- Rotor shaft and output of a servo motor: 43 N m peak, 3000 rpm, 730 N across its tip, 210 N along it.
- Stations run rearward from the mounting face.
- Output: plain, 28 k6, from -50 to 0, M8 centre thread.
- Seal for 30 mm, lips at 5 and 9.5 mm, in oil.
- Front bearing, bore 30 mm, 13.8 to 29.8 mm; rear bearing, bore 25 mm, 233 to 248 mm, held by a circlip.
- Rotor core, bore 36 mm with two opposite 7.8 mm tongues, 37 to 177 mm, pushed on from the rear. A balance ring of 40 mm bore sits in front of it and one of 36 mm behind.
- Brake hub, bore 30 mm, 183.5 to 207.5 mm, 8 x 7 x 20 key, a 1 mm shim at each end, circlip behind.
- Encoder hub on a 1:10 taper, 9 mm at 265 mm, M4 screw.
- 2,000 a year.

Everything but the seal, front bearing and front balance ring goes on from the rear, so the diameters fall that way from one collar: 40, 36, 30, 25 mm, then the taper. The collar, from 29.8 to 37 mm, stops the front bearing on one side and the core on the other, and carries the front balance ring.

The worst bending is at the middle of the front bearing: 730 N x 71.8 mm = 52 N m, or 20 MPa on 30 mm. With the peak torque it comes to 24 MPa, which C45 bears easily. C45 also hardens at the surface, which the seal's lips need. I turn the shaft from bar, mill the keyways, harden the seal track and grind the seats.

Two opposite keyways, 2.5 mm deep, take the core's tongues and balance each other. They run 4 mm into the collar, so that they have their full width under the whole core. The brake's keyway is 4 mm deep and single.

The model, in CadQuery:

```python
"""Shaft."""

import math
import cadquery as cq

LEAD_IN = 0.5
PITCH = {2.5: 0.45, 3: 0.5, 4: 0.7, 5: 0.8, 6: 1, 8: 1.25}  # ISO 261 coarse threads
DRILL_POINT = 140
FLANGE_T = 18
HOUSING_L = 215
SHIELD_AT = FLANGE_T + HOUSING_L
STACK_AT = 37
SHAFT_D, SHAFT_OUT = 28, 50  # plain
K_FIT = 0.01
CENTRE_THREAD, CENTRE_DEPTH, CENTRE_MOUTH = 8, 19, 12.2  # DIN 332 DS M8
FRONT_BEARING = (30, 62, 16)  # 6206
REAR_BEARING = (25, 52, 15)  # 6205
SPRING_AT, SPRING_H = 11, 2.8  # the wave spring is 4.5 high when free, and presses with 120 N as fitted
FRONT_BEARING_AT = SPRING_AT + SPRING_H
COLLAR_AT, COLLAR_D = FRONT_BEARING_AT + FRONT_BEARING[2], 40  # stops the front bearing and the core, and carries the front balance plate
CORE_SEAT_D = 36
CORE_KEY_W, CORE_KEY_DEPTH = 8, 2.5  # two keyways, opposite for balance
HUB_SEAT_D = 30
HUB_SEAT_AT = 182.5
HUB_L = 24
HUB_SHIM = (30, 42, 1)  # DIN 988, one on each side of the hub: the front one is picked to set the brake's gap, and the rear one to leave the hub no end play
HUB_AT = HUB_SEAT_AT + HUB_SHIM[2]
KEY_W, KEY_H, KEY_L, KEY_DEPTH = 8, 7, 20, 4  # DIN 6885 A
HUB_CLIP = dict(groove=28.6, t=1.5, lug=5, back=3.5)  # DIN 471 30 x 1.5
REAR_CLIP = dict(groove=23.9, t=1.2, lug=4.4, back=3)  # DIN 471 25 x 1.2
CLIP_SLOT = {1.5: 1.6, 1.2: 1.3}
TAPER_AT, TAPER_END, TAPER_D, TAPER = 251.5, 265, 9, 0.1  # 1:10, D at the small end
TAPER_SCREW, TAPER_DEPTH, TAPER_MOUTH = 4, 10, 6


def section(corners):
    """Half the section (diameter, z) of a round piece, to revolve about Z."""
    return cq.Workplane("XZ").polyline([(d / 2, z) for d, z in corners]).close()


def point_of(d, angle=DRILL_POINT):
    return d / 2 / math.tan(math.radians(angle / 2))


def tap_drill(d):
    return round(d - PITCH[d] + 0.01, 1)


def drill_depth(d, depth):
    return depth + 2 * PITCH[d]


def tapped(d, depth, mouth):
    """A blind thread from z = 0 downward with a 60 degree mouth, and the tap drill's hole under it."""
    drill, bottom = tap_drill(d), drill_depth(d, depth)
    return section([
        (0, 0), (mouth, 0), (d, point_of(d, 60) - point_of(mouth, 60)), (d, -depth),
        (drill, -depth), (drill, -bottom), (0, -bottom - point_of(drill)),
    ]).revolve(360, (0, 0, 0), (0, 1, 0))


def taper_at(station):
    return TAPER_D + TAPER * (TAPER_END - station)


HUB_END = HUB_AT + HUB_L
HUB_CLIP_AT = HUB_END + HUB_SHIM[2]
HUB_GROOVE_AT = HUB_CLIP_AT + HUB_CLIP["t"] - CLIP_SLOT[HUB_CLIP["t"]]  # the clip bears on the rear flank, where the brake's magnet draws it
REAR_CLIP_AT = SHIELD_AT + REAR_BEARING[2]
KEY_AT = HUB_AT + HUB_L / 2
CORE_KEYWAY = (CORE_SEAT_D / 2 - CORE_KEY_DEPTH, (STACK_AT + HUB_SEAT_AT) / 2, HUB_SEAT_AT - STACK_AT + CORE_KEY_W, CORE_KEY_W)  # floor, middle, length, width; open to the rear
HUB_KEYWAY = (HUB_SEAT_D / 2 - KEY_DEPTH, KEY_AT, KEY_L, KEY_W)
KEYWAYS = [(1, *CORE_KEYWAY), (1, *HUB_KEYWAY), (-1, *CORE_KEYWAY)]  # on top or underneath


def keyway_plane(side, floor, station):
    return cq.Plane(origin=(0, side * floor, station), xDir=(0, 0, 1), normal=(0, side, 0))


def shaft_steps():
    """The shaft's outline (diameter, station) from the output end to the encoder's taper."""
    c, (end, front, rear) = LEAD_IN, (d + K_FIT for d in (SHAFT_D, FRONT_BEARING[0], REAR_BEARING[0]))
    return [(end - 2, -SHAFT_OUT), (end, 1 - SHAFT_OUT), (end, 0), (front - 0.6, 0), (front, 1.2), (front, COLLAR_AT), (COLLAR_D - 2 * c, COLLAR_AT), (COLLAR_D, COLLAR_AT + 3 * c),
            (COLLAR_D, STACK_AT), (CORE_SEAT_D, STACK_AT), (CORE_SEAT_D, HUB_SEAT_AT - 3 * c), (CORE_SEAT_D - 2 * c, HUB_SEAT_AT), (HUB_SEAT_D, HUB_SEAT_AT),
            (HUB_SEAT_D, SHIELD_AT), (rear, SHIELD_AT), (rear, TAPER_AT - c), (rear - 2 * c, TAPER_AT), (taper_at(TAPER_AT), TAPER_AT), (TAPER_D, TAPER_END)]


shaft = section([(0, -SHAFT_OUT), *shaft_steps(), (0, TAPER_END)]).revolve(360, (0, 0, 0), (0, 1, 0))
for station, clip in ((HUB_GROOVE_AT, HUB_CLIP), (REAR_CLIP_AT, REAR_CLIP)):
    groove = (
        cq.Workplane("XY", origin=(0, 0, station))
        .circle(COLLAR_D / 2)
        .circle(clip["groove"] / 2)
        .extrude(CLIP_SLOT[clip["t"]])
    )
    shaft = shaft.cut(groove)
shaft = shaft.cut(
    tapped(CENTRE_THREAD, CENTRE_DEPTH, CENTRE_MOUTH)
    .rotate((0, 0, 0), (1, 0, 0), 180)
    .translate((0, 0, -SHAFT_OUT))
)
shaft = shaft.cut(tapped(TAPER_SCREW, TAPER_DEPTH, TAPER_MOUTH).translate((0, 0, TAPER_END)))
for side, floor, station, length, width in KEYWAYS:
    keyway = cq.Workplane(keyway_plane(side, floor, station)).slot2D(length, width).extrude(KEY_H)
    shaft = shaft.cut(keyway)

result = shaft
```
